A centrifuge's lid lock turns on one shaft under the deck, and a bracket near each end carries it. Datum: the shaft's axis and the mid-plane of the lid's striker, which lies outboard.

- Deck underside: 23 mm up, with M4 studs 32 mm inboard, 16 mm in front and behind.
- Bush: 12 mm outside, 18 mm flange 1 mm thick. The crank beside it starts 11.7 mm inboard.
- Lid switch: M10 neck on the striker's mid-plane, below the shaft. Its free plunger tip is 19 mm above its seat and travels 6 mm. The striker's foot comes to 26 mm below the shaft.
- Right side only: an M4 stop screw 16 mm behind and 12 mm above; a lock switch on two M2 screws, 9.5 mm apart upright, centred 17.9 mm in front and 16.5 mm below, adjustable by 0.75 mm.

A crank pin jammed with the lid 1 mm high, 5.2 mm off dead centre, loads one side with 1,500 / 5.2 = 290 N, upward. Quantity: 3,000 a year.

Bearing, stop and both switches have to keep their places relative to one shaft, so one piece of sheet holds them all. It is 3 mm DC01, laser-cut, bent twice into a Z and zinc plated. The 12 mm bush hole is reamed after cutting.

The upright cheek has its outer face 13 mm inboard of the striker. With the bush's 1 mm flange, that leaves the crank 0.3 mm of play. The top flange turns inboard to the studs. The locked lid pulls the shaft upward, which presses this flange against the deck and leaves the studs only a prying load.

The lower flange turns outboard under the striker. Its underside is 41 mm below the shaft, so the striker pushes the plunger in by 4 of its 6 mm.

The lock switch's holes are 3.5 mm for M2 screws, which gives the 0.75 mm of setting each way.

Stud and lid switch holes are symmetrical front to back. The same bracket, turned half round, therefore serves the left side, where the stop and lock switch holes stay empty.

The part in FreeCAD (millimetres):

```python
"""Latch bracket. The origin is on the shaft, in the cheek's outer face; x points outboard."""

import math

import FreeCAD as App
import Part
from FreeCAD import Vector

DECK_Z = 270
SKIN = 2
PLATE = 3
LATCH_Z = 245
STRIKER_X = 187
CHEEK_X = 174
BRACKET_W = 56
BRACKET_DROP = 41
BRACKET_STUDS, STOP_AT = [(-19, -16), (-19, 16)], (16, 12)
LOCK_SWITCH_AT = (-17.9, -16.5)
SWITCH_HOLES = 9.5
SWITCH_HOLE = 3.5  # lets the lock switch be set 0.75 each way


def pair(at, pitch):
    return [(at[0], at[1] + j * pitch / 2) for j in (-1, 1)]


def flange(corner, inward, rise, width, length, t):
    """A leg of sheet and its bend (inside radius t), from the outside corner along inward x rise."""

    def at(u, v):
        return corner + inward * u + rise * v

    outer = 2 * t - 2 * t * math.sqrt(0.5)
    inner = 2 * t - t * math.sqrt(0.5)
    edges = [
        Part.Arc(at(2 * t, 0), at(outer, outer), at(0, 2 * t)).toShape(),
        Part.makeLine(at(0, 2 * t), at(0, length)),
        Part.makeLine(at(0, length), at(t, length)),
        Part.makeLine(at(t, length), at(t, 2 * t)),
        Part.Arc(at(t, 2 * t), at(inner, inner), at(2 * t, t)).toShape(),
        Part.makeLine(at(2 * t, t), at(2 * t, 0)),
    ]
    return Part.Face(Part.Wire(edges)).extrude(inward.cross(rise) * width)


def block(x, y, z):
    return Part.makeBox(x[1] - x[0], y[1] - y[0], z[1] - z[0], Vector(x[0], y[0], z[0]))


def rod(start, way, d, length):
    return Part.makeCylinder(d / 2, length, Vector(*start), Vector(*way))


top, half = DECK_Z - SKIN - LATCH_Z, BRACKET_W / 2
bracket = block((-PLATE, 0), (-half, half), (2 * PLATE - BRACKET_DROP, top - 2 * PLATE))
bracket = bracket.multiFuse([
    flange(Vector(0, -half, top), Vector(0, 0, -1), Vector(-1, 0, 0), BRACKET_W, 28, PLATE),
    flange(Vector(-PLATE, -half, -BRACKET_DROP), Vector(0, 0, 1), Vector(1, 0, 0), BRACKET_W, 30, PLATE),
]).removeSplitter()
for d, (y, z) in [(12, (0, 0)), (4.1, STOP_AT)] + [(SWITCH_HOLE, p) for p in pair(LOCK_SWITCH_AT, SWITCH_HOLES)]:
    bracket = bracket.cut(rod((0, y, z), (-1, 0, 0), d, PLATE))
for x, y in BRACKET_STUDS:
    bracket = bracket.cut(rod((x, y, top), (0, 0, -1), 4.5, PLATE))
bracket = bracket.cut(rod((STRIKER_X - CHEEK_X, 0, -BRACKET_DROP), (0, 0, 1), 10.2, PLATE))

result = bracket
Part.show(result)
```
